- Guides an aluminium piston in an anodised 63 mm bore and keeps metal off metal.
- Datum: the middle of its seat, which is 60 mm in diameter and 8.2 mm wide, between flanges of 62 mm. The seat's corners have a small radius.
- The flanges are in one piece with the piston when the ring goes on.
- Side load about 256 N, sliding at 0.5 m/s.
- The rod's bush would let the piston move 0.11 mm off centre; the ring must bear before that.
- Greased once, dry air, -20 to 80 °C.
- 20,000 a year.

The ring has to pass over a 62 mm flange, so it is split and springs open. Acetal slides well on an anodised bore with little grease, and moulding gives the split for nothing.

Its outside is 62.9 mm. That leaves 0.05 mm all round in the bore, less than half of what the bush would allow, so the ring bears first. The wall of 1.45 mm must be held to 0.02 mm for this to work. Over 8 mm of width the side load makes only 256/(63 × 8) = 0.5 MPa.

The split is 2 mm wide. Warmed from 20 to 80 °C, the band grows about 1 mm more round its length than the aluminium seat, so the gap never closes.

The inner edges are chamfered 0.3 mm to clear the radius in the seat's corners. Both faces of the band taper slightly from the middle, where the mould parts.

The model, in CadQuery:

```python
"""Wear ring. Its inner edges are chamfered to clear the radius in the corner of its seat."""

from math import radians, tan
import cadquery as cq

BORE = 63
EDGE = 0.3  # broken edges
WEAR_D, WEAR_SEAT_D, WEAR_W, WEAR_GAP = BORE - 0.1, 60, 8, 2  # its wall is gauged to 0.02, so that it meets the bore before the rod can cock in its bush


def turned(*outline):
    """An outline of (diameter, z) points, revolved about z."""
    return (
        cq.Workplane("XZ")
        .polyline([(d / 2, z) for d, z in outline])
        .close()
        .revolve(360, (0, 0, 0), (0, 1, 0))
    )


draft = WEAR_W * tan(radians(0.5))
inner = WEAR_SEAT_D + draft
ring = turned((WEAR_SEAT_D, 0), (inner, EDGE - WEAR_W / 2), (inner + 2 * EDGE, -WEAR_W / 2), (WEAR_D - draft, -WEAR_W / 2),
              (WEAR_D, 0), (WEAR_D - draft, WEAR_W / 2), (inner + 2 * EDGE, WEAR_W / 2), (inner, WEAR_W / 2 - EDGE))
gap = (
    cq.Workplane("XZ")
    .polyline([(WEAR_GAP / 2, 0), (WEAR_GAP / 2 + draft, WEAR_W / 2), (-WEAR_GAP / 2 - draft, WEAR_W / 2),
               (-WEAR_GAP / 2, 0), (-WEAR_GAP / 2 - draft, -WEAR_W / 2), (WEAR_GAP / 2 + draft, -WEAR_W / 2)])
    .close()
    .extrude(-WEAR_D)
)

result = ring.cut(gap)
```
